We need the cover over one side's wheel gears on a sewer crawler: 400 a year, one shape for both sides. Datum: middle axle's centre on the hull's flat flank; x along it, z up, y outward.

- Axles at x -145, 0, 145 carry 72 mm gears (y 1 to 11) and 6002 bearings, 32 x 9 (y 14 to 23), loaded up to 1,200 N.
- Idlers of 79.5 mm (y 1 to 11) turn at x ±72.5, z -6 on 608 bearings ending at y 9. Their 8 mm hull pins reach y 16 and need support there.
- A 54 mm seal housing sits at y 21 on each axle, over a 35 x 1.5 O-ring, with four M3 screws on a 45 mm circle, at 45° to x and z.
- Hull threads, M4: (±36, 30), (±109, 30), (±31, -35.5), (±114, -35.5).

Stay inside x ±190, z -55 to 44, y 24. Outside is sewage, 10 m deep.

Three bearing seats and two pin holes must agree with the hull, so I mill the case from solid 6061-T6; at 400 a year a casting die would cost more than it saves. Chamber, seats and pin holes are cut from the inside in one set-up.

The chamber follows the gears with 1 mm round their tips and is 11.7 mm deep, 0.7 clear of their faces. The wall behind it is 7.3 mm. Bosses at the axles reach y 21 and hold 7 mm of each bearing: 1,200 / (32 × 7) = 5.4 MPa.

At each idler a 12 mm pad stops the bearing's inner ring with 0.2 mm of play. The drill's point for the pin ends at y 19.5, past the 19 mm outer face, so a 24 mm boss outside keeps the hole blind and dry.

A groove 2.7 x 1.5 for 2 mm cord runs round the chamber, 1.5 mm out. The case's screw heads are sunk, and its outer edge has a 7 mm chamfer.

CAD program (CadQuery, mm):

```python
"""Gear case, drawn for the left side. The brief's datum lies at x 0, y 47, z 100 here; right is toward the hull."""

from math import cos, radians, tan
import cadquery as cq

PITCH = {2: 0.4, 2.5: 0.45, 3: 0.5, 4: 0.7, 5: 0.8, 6: 1, 8: 1.25}
TAP_DRILL = {2: 1.6, 2.5: 2.05, 3: 2.5, 4: 3.3, 5: 4.2, 6: 5, 8: 6.8}
CLEAR = {2: 2.4, 2.5: 2.9, 3: 3.4, 4: 4.5, 5: 5.5, 6: 6.6, 8: 9}
BEARINGS = {"6002": (15, 32, 9), "6802": (15, 24, 5), "608": (8, 22, 7), "6200": (10, 30, 9), "6801": (12, 21, 5), "3902": (15, 28, 10), "F6701": (12, 18, 4)}
GROOVES = {2: (2.7, 1.5), 1.5: (2, 1.15)}  # O-ring cord: width and depth of its groove
LEAD_IN = 0.4
BEARING_GRIP = 0.01
END_PLAY = 0.2
AXLE_Z, AXLE_PITCH = 100, 145
AXLES = [-AXLE_PITCH, 0, AXLE_PITCH]
HULL_Y, HULL_BOTTOM, HULL_TOP = 47, 47, 144
HORN_X = 188
HORN_BOTTOM = 57
FLANK = [(95, HULL_BOTTOM), (125, HORN_BOTTOM), (178, HORN_BOTTOM), (HORN_X, 70), (HORN_X, 122), (172, HULL_TOP)]
FLANK_R = 20
CORD_LAND = 1.5
CASE_Y, CASE_CHAMFER, BOSS_Y, IDLER_BOSS_D = 66, 7, 68, 24
CHAMBER_Y, CHAMBER_GAP, WAIST_R = 58.7, 1, 9.5
CASE_SCREWS = [(way * x, z) for way in (-1, 1) for x, z in ((36, 130), (109, 130), (31, 64.5), (114, 64.5))]
CASE_SCREW_SEAT = 5.5
MODULE = 1.5
AXLE_TEETH = 46
IDLER_TEETH = 51
IDLER_DROP = 6
IDLERS = [(way * AXLE_PITCH / 2, AXLE_Z - IDLER_DROP) for way in (-1, 1)]
IDLER_PIN = (8, 22)
IDLER_BEARING_Y = 49
IDLER_SPACER_D = 12
SEAL_CARRIER_D = 54
SEAL_CARRIER_PCD = 45
SEAL_CARRIER_RING = 35
IDLER_STOP_Y = IDLER_BEARING_Y + BEARINGS["608"][2] + END_PLAY


def side_plane(y):
    """Workplane with x forward and z up; its normal points to the right."""
    return cq.Workplane("XZ", origin=(0, y, 0))


def discs(points, d, y, depth):
    """Discs that reach from y to the right."""
    return side_plane(y).pushPoints(points).circle(d / 2).extrude(depth)


def turned(outline, points, y, way):
    """Turned tools at points (x, z); the outline's (radius, depth) runs from y to the left (1) or right (-1)."""
    tool = (
        cq.Workplane("XY")
        .polyline([(r, way * depth) for r, depth in outline])
        .close()
        .revolve(360, (0, 0, 0), (0, 1, 0))
        .val()
    )
    return cq.Workplane("XY").newObject([tool.translate(cq.Vector(x, y, z)) for x, z in points])


def drill_point(d, depth, point=118):
    return [(d / 2, depth), (0, depth + d / 2 / tan(radians(point / 2)))]


def tip_diameter(module, teeth):
    return module * (teeth + 2)


axles = [(x, AXLE_Z) for x in AXLES]

# Case body
flank = FLANK + [(-x, z) for x, z in FLANK[::-1]]
flank_outline = (
    cq.Sketch()
    .polygon(flank + flank[:1])
    .vertices(cq.selectors.BoxSelector((-150, HORN_BOTTOM - 1, -1), (150, HORN_BOTTOM + 1, 1)))
    .fillet(FLANK_R)
    .reset()
)
case = (
    side_plane(CASE_Y)
    .placeSketch(flank_outline)
    .extrude(CASE_Y - HULL_Y)
    .faces(">Y")
    .edges()
    .chamfer(CASE_CHAMFER)
)
case = case.union(discs(axles, SEAL_CARRIER_D, BOSS_Y, BOSS_Y - CASE_Y))
case = case.union(discs(IDLERS, IDLER_BOSS_D, BOSS_Y, BOSS_Y - CASE_Y))

# Gear chamber, with the waists between the gears rounded
chamber_outline = (
    cq.Sketch()
    .push(axles)
    .circle(tip_diameter(MODULE, AXLE_TEETH) / 2 + CHAMBER_GAP)
    .reset()
    .push(IDLERS)
    .circle(tip_diameter(MODULE, IDLER_TEETH) / 2 + CHAMBER_GAP)
    .reset()
    .clean()
    .vertices(cq.selectors.BoxSelector((-AXLE_PITCH, HULL_BOTTOM, -1), (AXLE_PITCH, HULL_TOP, 1)))
    .fillet(WAIST_R)
    .reset()
)
chamber = side_plane(CHAMBER_Y).placeSketch(chamber_outline).extrude(CHAMBER_Y - HULL_Y)
case = case.cut(chamber)
case = case.union(discs(IDLERS, IDLER_SPACER_D, CHAMBER_Y, CHAMBER_Y - IDLER_STOP_Y))

# O-ring grooves: around the chamber and around the axles
opening = chamber.faces("<Y").wires().val()
width, depth = GROOVES[2]
groove = cq.Solid.extrudeLinear(
    opening.offset2D(CORD_LAND + width)[0], [opening.offset2D(CORD_LAND)[0]], cq.Vector(0, depth, 0)
)
case = case.cut(cq.Workplane(obj=groove))

mean = SEAL_CARRIER_RING + 1.5
width, depth = GROOVES[1.5]
case = case.cut(discs(axles, mean + width, BOSS_Y, depth).cut(discs(axles, mean - width, BOSS_Y, depth)))

# Bearing seats with their lead-in
seat_r = (BEARINGS["6002"][1] - BEARING_GRIP) / 2
seat_depth = BOSS_Y - HULL_Y
seat = [(0, 0), (seat_r + LEAD_IN, 0), (seat_r, LEAD_IN), (seat_r, seat_depth), (0, seat_depth)]
case = case.cut(turned(seat, axles, BOSS_Y, -1))

# Case screws
case = case.cut(discs(CASE_SCREWS, CLEAR[4], CASE_Y, CASE_Y - HULL_Y + 0.5))
case = case.cut(discs(CASE_SCREWS, 8, CASE_Y, CASE_SCREW_SEAT))

# Seal carrier screws
reach = SEAL_CARRIER_PCD / 2 * cos(radians(45))
seal_carrier_screws = [(x + u, AXLE_Z + v) for x in AXLES for u in (-reach, reach) for v in (-reach, reach)]
length = 6.3
core = TAP_DRILL[3]
tapped = [(0, 0), (3 / 2, 0), (3 / 2, length), (core / 2, length), *drill_point(core, round(length + 1.7 * PITCH[3], 1))]
case = case.cut(turned(tapped, seal_carrier_screws, BOSS_Y, -1))

# Idler pins
ream = IDLER_PIN[0] + 0.03
length, relief = 7.3, 0.7
sink = ream + 0.6
core = round(ream * 2) / 2 - 0.25
reamed = [
    (0, 0),
    (sink / 2, 0),
    (ream / 2, (sink - ream) / 2),
    (ream / 2, length),
    (core / 2, length),
    *drill_point(core, length + relief),
]
case = case.cut(turned(reamed, IDLERS, IDLER_STOP_Y, 1))

result = case
```
